This lid closes the top of a vehicle's body, 600 × 1,090 mm with 70 mm corners, round a lifting deck of 510 × 670 mm with 6 mm corners that moves up and down through it and stays in place when one person lifts the lid off. From the centre, in mm with the front at −y, M4 threads wait under it at x ±284 for y −380, 0, 250 and 460, and at (±252, −497); sensors 18 across look up at (210, −445) and (−210, 445), each through a dark pane fixed under the lid by two M4 screws 30 further out in x and 20 apart. Carts slide over it closely, so no screw head may stand up; 200 a year.

The lid has to be flat, light and thick enough to sink screw heads, so it is 4 mm aluminium sheet, laser cut and powder coated. An M4 countersunk head needs 2.25 mm of depth, which 2 mm sheet could not give. It weighs about 3.2 kg, and one person can lift it.

The outline is the body's own. The opening is 516 × 676 mm, 3 mm clear of the deck all round, so the deck moves freely and the lid comes off over it. Beside the deck this leaves strips 42 mm wide, which the four screws on each side hold down.

Each sensor looks through a 30 mm hole, 6 mm wider than its barrel all round. All fourteen screw holes are countersunk from above, including the four for the panes.

CAD program (build123d, mm):

```python
"""Top cover. It lifts off over the deck."""

from typing import NamedTuple
from build123d import *

WIDTH, LENGTH, CORNER = 600, 1090, 70
SIDE, END = WIDTH / 2, LENGTH / 2
SKIN = 2  # thickness of the body's sheet
COVER_Z = 390
COVER_T = 4
EYE_X, EYE_Y, EYE_D = 210, -445, 30  # the holes in the cover that the cart sensors look through
PANE_SCREW_OUT, PANE_SCREW_PITCH = 30, 20  # two screws stand beside each of those holes
EYE_Z = 366  # underside of the lugs that carry those sensors
LUG_W, LUG_T = 28, 4
LUG_SIDE_YS = (-380, 0, 250, 460)  # the threaded lugs along each side of the body
CORNER_SCREW = 22  # the cover's front screws lie so far out, each way, from the corners' axes
DECK_W = 510
DECK_L = 670
SKIRT_T = 3
SKIRT_GAP = 3
CLEARANCE = {3: 3.4, 4: 4.5, 5: 5.5, 6: 6.6, 8: 9, 10: 11, 16: 17.5}  # ISO 273 medium
PITCH = {3: 0.5, 4: 0.7, 5: 0.8, 6: 1, 8: 1.25, 10: 1.5, 16: 2}
SINK = 2.24  # ISO 10642 head over thread diameter
SIDES = (1, -1)
UP = (0, 0, 1)
DOWN = (0, 0, -1)
STANDING = (Align.CENTER, Align.CENTER, Align.MIN)
CUT = Mode.SUBTRACT


def place(origin, z=UP, x=None):
    return Plane(origin=origin, x_dir=x, z_dir=z).location


class Holes(NamedTuple):
    """Like holes: their mouths, the way in, diameter and depth. A tapped hole has its thread's diameter and depth."""

    at: list
    along: tuple
    d: float
    depth: float
    tap: bool = False
    blind: bool = False
    sink: float = 0
    ream: bool = False

    @property
    def core(self):
        return round(self.d - PITCH[self.d] + 0.01, 1) if self.tap else self.d

    @property
    def drilled(self):
        return self.depth + (3 * PITCH[self.d] if self.tap and self.blind else 0)


def sunk(at, along, thread, depth):
    return Holes(at, along, CLEARANCE[thread], depth, sink=round(SINK * thread + 0.05, 1))


def drill(*patterns):
    for h in patterns:
        with Locations(*[place(p, h.along) for p in h.at]):
            Cylinder(h.d / 2, h.depth, align=STANDING, mode=CUT)
            if h.drilled > h.depth:
                Cylinder(h.core / 2, h.drilled, align=STANDING, mode=CUT)
            if h.sink:
                Cone(h.sink / 2, h.d / 2, (h.sink - h.d) / 2, align=STANDING, mode=CUT)


CORNERS = [Pos(i * (SIDE - CORNER), j * (END - CORNER)) * Rot(0, 0, turn) for i, j, turn in ((1, -1, -90), (-1, -1, 180), (1, 1, 0), (-1, 1, 90))]
LUG_X = SIDE - SKIN - LUG_W / 2
COVER_LUGS = [(s * LUG_X, y) for s in SIDES for y in LUG_SIDE_YS]
CORNER_LUGS = [corner * Pos(CORNER_SCREW, CORNER_SCREW, COVER_Z - LUG_T) * Rot(0, 0, 45) for corner in CORNERS[:2]]
EYES = [Pos(s * EYE_X, s * EYE_Y, EYE_Z) * Rot(0, 0, 90 - 90 * s) for s in SIDES]
PANES = [eye * Pos(0, 0, COVER_Z - EYE_Z) for eye in EYES]


def under(frames, points, z):
    """Where these points of each frame lie in plan, at a height z."""
    return [(*(round(v, 3) for v in tuple((frame * Pos(*p[:2])).position)[:2]), z) for frame in frames for p in points]


PANE_SCREWS = [(PANE_SCREW_OUT, s * PANE_SCREW_PITCH / 2, 0) for s in SIDES]
COVER_HOLES = [sunk([(x, y, COVER_T) for x, y in COVER_LUGS] + under(CORNER_LUGS, [(0, 0)], COVER_T), DOWN, 4, COVER_T), sunk(under(PANES, PANE_SCREWS, COVER_T), DOWN, 4, COVER_T)]

with BuildPart() as cover:
    with BuildSketch():
        RectangleRounded(WIDTH, LENGTH, CORNER)
        RectangleRounded(DECK_W + 2 * SKIRT_GAP, DECK_L + 2 * SKIRT_GAP, 2 * SKIRT_T + SKIRT_GAP, mode=CUT)
        with Locations(*[(s * EYE_X, s * EYE_Y) for s in SIDES]):
            Circle(EYE_D / 2, mode=CUT)
    extrude(amount=COVER_T)
    drill(*COVER_HOLES)

result = cover.part
```
